Electricians bring mains, generator and load cables into a switch panel from below. They need a plate that they can take off, drill for M40 and M20 glands as the site requires, and screw back.

- It covers a 280 x 120 mm opening in the panel's floor. All positions are from the opening's centre.
- Six 4.2 mm tapping screws with 8 mm heads hold it, at x = 0 and ±151 mm, y = ±70 mm. Steel sleeves of 8 mm diameter keep it 2 mm off the floor, with a foam seal between.
- The panel is 400 mm wide and 178 mm deep here; stay inside that.
- Twelve 35 mm² conductors hang from the glands. A metre of their copper weighs 12 x 35e-6 m² x 8,900 kg/m³ = 3.7 kg, or 37 N.
- The plate must be earthed through its fixings.
- Indoors, IP54, 1,000 a year.

Nobody knows in advance which glands a site needs, so the plate stays blank but for its six fixing holes. It is 1.5 mm DC01, which a hole saw or step drill cuts easily, laser cut flat and powder coated.

At 320 x 158 mm it overlaps the opening by 20 mm at the ends and 19 mm along the sides, which gives the foam a broad seat. The 5 mm holes leave the 4.2 mm screws some play to find their threads.

The coating is masked at the screw seats. Bare metal there touches the screws, and these earth the plate without a separate lead.

Drilling weakens it, so I check a row of five 40 mm holes, which leaves 320 - 200 = 120 mm of width. With 37 N in the middle of the 140 mm between screw rows, bending is 37 x 140 / 4 / (120 x 1.5² / 6) = 29 MPa. That is low for this steel.

CAD program (build123d, mm):

```python
"""Gland plate."""

from build123d import *

SHEET = 1.5
GLAND_PLATE = (320, 158, 6)
GLAND_SCREWS = [(x, y) for x in (-151, 0, 151) for y in (-70, 70)]  # their masked seats earth the plate


def drafted(sketch, plane, amount, angle, mode=Mode.ADD):
    """Extrudes a sketch from its plane, with draft on the sides."""
    bodies = extrude(sketch, amount, dir=plane.z_dir, mode=Mode.PRIVATE).solids()
    if angle:
        bodies = [body.draft(body.faces() - body.faces().filter_by(plane), plane, angle if amount > 0 else -angle) for body in bodies]
    add(bodies, mode=mode)


def pad(size, start, end, at=((0, 0),), draft=0, plane=Plane.XY, mode=Mode.ADD):
    """Extrudes a circle (d) or a rectangle (w, h[, r]) at each place; draft narrows it toward its end."""
    with BuildSketch(plane.offset(start)) as outline:
        with Locations(*at):
            if not isinstance(size, tuple):
                Circle(size / 2)
            elif len(size) == 2:
                Rectangle(*size)
            else:
                RectangleRounded(*size)
    drafted(outline.sketch, plane.offset(start), end - start, draft, mode)


def pocket(*sizes, **more):
    pad(*sizes, **more, mode=Mode.SUBTRACT)


with BuildPart() as plate:
    pad(GLAND_PLATE, 0, SHEET)
    pocket(5, 0, SHEET, GLAND_SCREWS)

result = plate.part
```
